- The last turning piece of a welding robot: the torch is fixed to it, and the torch cable, 24 mm thick, runs through it.
- Datum: the lower face of the wrist bearing's inner ring (bore 60 mm), heights downward.
- Above: a hollow gear shaft, bore 38 mm, ends 2.3 mm inside the ring. It has six M4 threads on a 49 mm circle, the first at 0°. The inner ring has to be clamped against its shoulder.
- Round it: a lip seal for a 70 mm shaft, from 7 to 13 mm down, in a fixed ring that ends at 13 mm.
- Below, at 15 mm: the torch's adapter, with a 70 mm recess 1.5 mm deep, six holes for M4 on a 60 mm circle from 30°, and a 4 mm dowel hole on that circle at 15°.
- Load: 6 kg, 50 mm below and 50 mm off the axis; 18 N m of torque at the peak.
- Spatter and dust. 200 a year.

This piece is a clamp, a seal track and a tool face in one, so it is turned from one bar, with all diameters true to the axis.

A 2 mm spigot of 59.96 mm centres it in the bearing. The gear shaft ends 0.3 mm above the spigot, so the screws press the shoulder on the inner ring and not on the shaft. The outside is 69.96 mm: the lip runs on it, and the adapter's recess fits over it. C45 gives the lip a harder track than aluminium would, but plain it is still too soft: about 200 HB, where a lip in dust needs about 55 HRC, so grit wears a groove and the seal leaks. The track from 7 to 13 mm down is therefore induction-hardened to 55 HRC, 1 mm deep, before the holes are cut, since the threads and the dowel hole pass only 3 mm behind it, and then ground to 69.96 mm without lead, to Ra 0.2 to 0.8 µm.

Six screws on the 49 mm circle have their heads sunk 5 mm, below the tool face. The six M4 threads for the torch lie between them on the 60 mm circle. The torque puts 18 / 0.03 = 600 N on that circle; with 2.5 kN a screw, friction holds 6 × 2,500 × 0.12 = 1,800 N. The dowel only sets the angle.

The bore is 38 mm, in line with the shaft above. The flange is blackened before the track is ground, so the lip runs on bright steel.

CAD program (FreeCAD, mm):

```python
"""Tool flange. z points up, and z = 0 is the wrist's centre: the brief's datum lies at z = -95, the tool face at z = -110."""

import math
import FreeCAD as App
import Part
from FreeCAD import Vector

FLANGE_DROP = 110
CENTRE = (0, 0)
LEAD_IN = 0.5
PILOT_PLAY = 0.04
LARGE_PILOT = 100
LARGE_PILOT_PLAY = 0.08
PITCH = {3: 0.5, 4: 0.7, 5: 0.8, 6: 1, 8: 1.25, 10: 1.5, 12: 1.75}
CLEARANCE = {3: 3.4, 4: 4.5, 5: 5.5, 6: 6.6, 8: 9, 10: 11, 12: 13.5}


def circle_of(diameter, count, start=0, about=CENTRE):
    angles = [math.radians(start + 360 * k / count) for k in range(count)]
    return [(about[0] + diameter / 2 * math.cos(a), about[1] + diameter / 2 * math.sin(a)) for a in angles]


J6_BEARING = (60, 90, 13)
FLANGE_SEAL = (70, 82, 6)
PILOT_DEPTH = 2
J6_BEARING_TOP = -82
J6_BORE = 38
J6_RING_NIP = 0.3
FLANGE_SCREWS, TOOL_SCREWS, TOOL_DOWEL, DOWEL = circle_of(49, 6), circle_of(60, 6, 30), circle_of(60, 1, 15), (4, 12)  # hollow tool flange
HEAD_SINK = 5
SINK_D = 7.5


def spin(profile):
    """Revolves a profile of (radius, z) about Z."""
    points = [Vector(r, 0, z) for r, z in profile]
    face = Part.Face(Part.makePolygon(points + points[:1]))
    return face.revolve(Vector(0, 0, 0), Vector(0, 0, 1), 360)


def broken(profile, size=LEAD_IN):
    """A turned profile with a chamfer at each corner that has a third entry."""
    points = []
    for before, (r, z, *mark), after in zip(profile[-1:] + profile[:-1], profile, profile[1:] + profile[:1]):
        corner = Vector(r, z, 0)
        if mark:
            ends = [corner + (Vector(side[0], side[1], 0) - corner).normalize() * (size * mark[0]) for side in (before, after)]
        else:
            ends = [corner]
        points += [(end.x, end.y) for end in ends]
    return points


def tap_drill(size, depth):
    """Diameter and full depth of the hole under a thread."""
    return round(size - PITCH[size] + 0.01, 1), depth + 2 * PITCH[size]


def machine(piece, profile, spots):
    """Takes a turned hole, its profile given from the tool face up, away at each spot."""
    tool = spin([(r, z - FLANGE_DROP) for r, z in profile])
    return piece.cut([tool.translated(Vector(x, y, 0)) for x, y in spots])


def fit(d):
    """Radius of a spigot that slides into a bore of that size."""
    return (d - (PILOT_PLAY if d < LARGE_PILOT else LARGE_PILOT_PLAY)) / 2


J6_BEARING_Z = J6_BEARING_TOP - J6_BEARING[2]
J6_SHAFT_END = J6_BEARING_Z + PILOT_DEPTH + J6_RING_NIP
# The lip's track, from z = -102 to -108, is induction-hardened to 55 HRC before the holes are cut, and ground without lead
TOOL_FLANGE_PROFILE = [(J6_BORE / 2, -FLANGE_DROP, 1), (fit(FLANGE_SEAL[0]), -FLANGE_DROP, 1), (fit(FLANGE_SEAL[0]), J6_BEARING_Z, 2), (fit(J6_BEARING[0]), J6_BEARING_Z),
                       (fit(J6_BEARING[0]), J6_BEARING_Z + PILOT_DEPTH, 1), (J6_BORE / 2, J6_BEARING_Z + PILOT_DEPTH, 1)]

piece = spin(broken(TOOL_FLANGE_PROFILE))
above = -0.5

# flange screws and screw heads
r, through = CLEARANCE[4] / 2, J6_SHAFT_END + 1 + FLANGE_DROP
piece = machine(piece, [(0, above), (SINK_D / 2, above), (SINK_D / 2, HEAD_SINK), (r, HEAD_SINK), (r, through), (0, through)], FLANGE_SCREWS)

# tool screws
size, depth = 4, 10.5
drill, deep = tap_drill(size, depth)
piece = machine(piece, [(0, above), (size / 2, above), (size / 2, depth), (drill / 2, depth), (drill / 2, deep), (0, deep + 0.3 * drill)], TOOL_SCREWS)

# dowel
r, depth = DOWEL[0] / 2, DOWEL[1] / 2 + 1
piece = machine(piece, [(0, above), (r, above), (r, depth), (0, depth + 0.6 * r)], TOOL_DOWEL)

result = piece
Part.show(result)
```
